- Closes the wash-out opening in the outer side of a crane's track frame, and comes off whenever the frame is hosed clean.
- Opening: 46 mm long, 30 mm high, corners R10, in a flat plate 9.5 mm thick. Its centre is the datum.
- A screw head lies 55 mm below the centre; the plate's upper edge is 78 mm above.
- The rubber track's edge runs 15 mm outside the plate's face. Nothing may reach that far, fixings included.
- No load but thrown stones and packed mud.
- Wet, gritty, knocked about. It needn't seal.
- 300 a year.

This is a lid that a fitter takes off with one key, so it stays a flat piece of sheet: 1.9 mm S235, cut by laser and painted. At 300 a year a press tool would not pay for an 82 by 42 mm blank.

The lid overlaps the opening by 18 mm at each end and 6 mm above and below. The wide ends make room for four M6 button screws at 33 mm either side of the centre and 12 mm above and below it. They go into threads in the frame plate, so no loose nut can fall inside.

Sheet and screw heads together stand 1.9 + 3.3 = 5.2 mm proud, which leaves almost 10 mm to the track's edge. The corners are rounded to R5 for the hands that lift it off.

CAD program (CadQuery, mm):

```python
"""Frame cover. Over the hole through which the frame is washed out."""

import cadquery as cq

T2 = 1.9
CLEAR = {3: 3.4, 5: 5.5, 6: 6.6, 8: 9, 10: 11, 12: 13.5, 16: 17.5, 20: 22}

result = (
    cq.Workplane("XY")
    .box(82, 42, T2, centered=(True, True, False))
    .edges("|Z")
    .fillet(5)
    .faces(">Z")
    .workplane(origin=(0, 0, T2))
    .rarray(2 * 33, 2 * 12, 2, 2)
    .hole(CLEAR[6])
)
```
